- Closes the service opening in the side of a robot's cast base, behind which plugs and cables are reached. Some of the cores carry 400 V; the casting is earthed.
- Opening: 184 x 132 mm. Datum: its centre.
- Four M6 threads in the casting, at 104 mm to either side and 52 mm up and down.
- A foam gasket lies between, 228 x 156 mm outside, 3 mm thick, squeezed to 2 mm.
- Nothing is mounted on this cover. It bears the gasket's pressure and a passing knock.
- It comes off for each electrical check and goes on last.
- Hall air with fibre dust.
- 200 a year.

This is a plain cover, and the cheapest form that seals is a flat sheet. I give it the gasket's outline, 228 x 156 mm, so that all the foam is backed and none is left exposed to be picked at. The corners are rounded to 6 mm for the hands that take it off.

Four 6.6 mm holes fit the M6 threads with enough play for an as-cast wall. More screws would press the foam more evenly but slow each check. I keep four and will test whether dust gets in midway along the 208 mm between them.

The sheet is 2 mm DC01, laser cut and painted. At 200 a year a punching tool would not pay for a shape this simple, and no fold is needed against a knock, since the casting's edge backs the panel all round. The foam pushes the other way, where only the four screws hold the sheet, so the dust test must also show whether 2 mm is stiff enough.

Paint and foam part the cover from the casting. With four plain screws it would have no sure earth, and a chafed 400 V core could make it live. So I keep a ring 12 mm across free of paint round the upper right hole, on the outer face. A toothed M6 lock washer goes there under the screw's head, and that screw goes in without thread locker. On foam alone it would not draw tight enough for the teeth to bite, and could shake loose. So a steel spacer, 12 mm across, 6.6 mm in the bore and 2 mm thick, sits round it between sheet and casting, glued to the sheet so that it isn't lost at a check. I ask the gasket's designer to open the hole there to 12 mm. That leaves 4 mm of foam toward the outer edge and 6 mm toward the opening.

CAD program (build123d, mm):

```python
"""Right panel."""

import math
from build123d import *

def grid(xs, ys):
    return [(x, y) for x in xs for y in ys]


XY = Plane.XY
CUT = Mode.SUBTRACT
PITCH = {3: 0.5, 4: 0.7, 5: 0.8, 6: 1, 8: 1.25, 10: 1.5, 12: 1.75, 16: 2, 20: 2.5, 24: 3}
PORT_THREAD = 14
PANEL_T = 2
PANEL_HEIGHT = 156
SIDE_PANEL = 228
SIDE_PANEL_SCREWS = grid((-104, 104), (-52, 52))  # round the one at (104, 52), a ring 12 across on the outer face, z = PANEL_T, stays free of paint for the earth


def rounded(corners):
    """Each corner as one point, or as start, middle and end of its fillet; a fillet takes less than half of each side."""
    points, bends = [Vector(*c[:2]) for c in corners], []
    for k, (point, corner) in enumerate(zip(points, corners)):
        back, on = points[k - 1] - point, points[(k + 1) % len(points)] - point
        if len(corner) < 3 or not corner[2]:
            bends.append([point])
            continue
        half = math.radians(back.get_angle(on)) / 2
        reach = min(corner[2] / math.tan(half), 0.49 * back.length, 0.49 * on.length)
        back, on = back.normalized(), on.normalized()
        bends.append([point + back * reach, point + (back + on).normalized() * reach * (1 - math.sin(half)) / math.cos(half), point + on * reach])
    return bends


def outline(corners, plane=XY):
    """A closed sketch through corners (x, y) or (x, y, fillet radius)."""
    with BuildSketch(plane) as sketch:
        with BuildLine():
            bends = rounded(corners)
            for bend, following in zip(bends, bends[1:] + bends[:1]):
                if len(bend) == 3:
                    ThreePointArc(*bend)
                if (following[0] - bend[-1]).length > 1e-6:
                    Line(bend[-1], following[0])
        make_face()
    return sketch.sketch


def box(x0, x1, y0, y1, radius=0):
    return [(x0, y0, radius), (x1, y0, radius), (x1, y1, radius), (x0, y1, radius)]


def turned(plane, profile, mode=Mode.ADD):
    """A profile of (radius, z) or (radius, z, fillet) revolved about the plane's normal."""
    return revolve(outline(profile, Plane(plane.origin, x_dir=plane.x_dir, z_dir=-plane.y_dir)), Axis(plane.origin, plane.z_dir), mode=mode)


def drilled_depth(holes):
    """How deep the drill's full diameter goes."""
    return holes.depth + {"tapped": 2 * PITCH.get(holes.d, 0), "reamed": 0.5}.get(holes.kind, 0)


def drill(*sets):
    tools = []
    for holes in sets:
        r, deep, full = holes.d / 2, drilled_depth(holes), PORT_THREAD if holes.kind == "port" else holes.depth
        core = {"tapped": round(holes.d - PITCH.get(holes.d, 0), 1) / 2, "reamed": r - 0.1, "port": r - 0.75}.get(holes.kind)
        floor = [(core, -full), (core, -deep), (0, -deep - 0.6 * core)] if core else [(0, -deep)]
        tool = turned(XY, [(0, 0.5), (r, 0.5), (r, -full), *floor], Mode.PRIVATE)
        tools += [holes.plane.location * Pos(*spot) * tool for spot in holes.spots]
    if tools:
        add(tools, mode=CUT)


def pierced(corners, *hole_sets):
    """A flat blank: its outline, less (diameter, spots) holes."""
    with BuildSketch() as blank:
        add(outline(corners))
        for d, spots in hole_sets:
            if spots:
                with Locations(*spots):
                    Circle(d / 2, mode=CUT)
    return blank.sketch


def plate(blank, thickness, *holes):
    with BuildPart() as part:
        extrude(blank, thickness)
        drill(*holes)
    return part.part


result = plate(pierced(box(-SIDE_PANEL / 2, SIDE_PANEL / 2, -PANEL_HEIGHT / 2, PANEL_HEIGHT / 2, 6), (6.6, SIDE_PANEL_SCREWS)), PANEL_T)
```
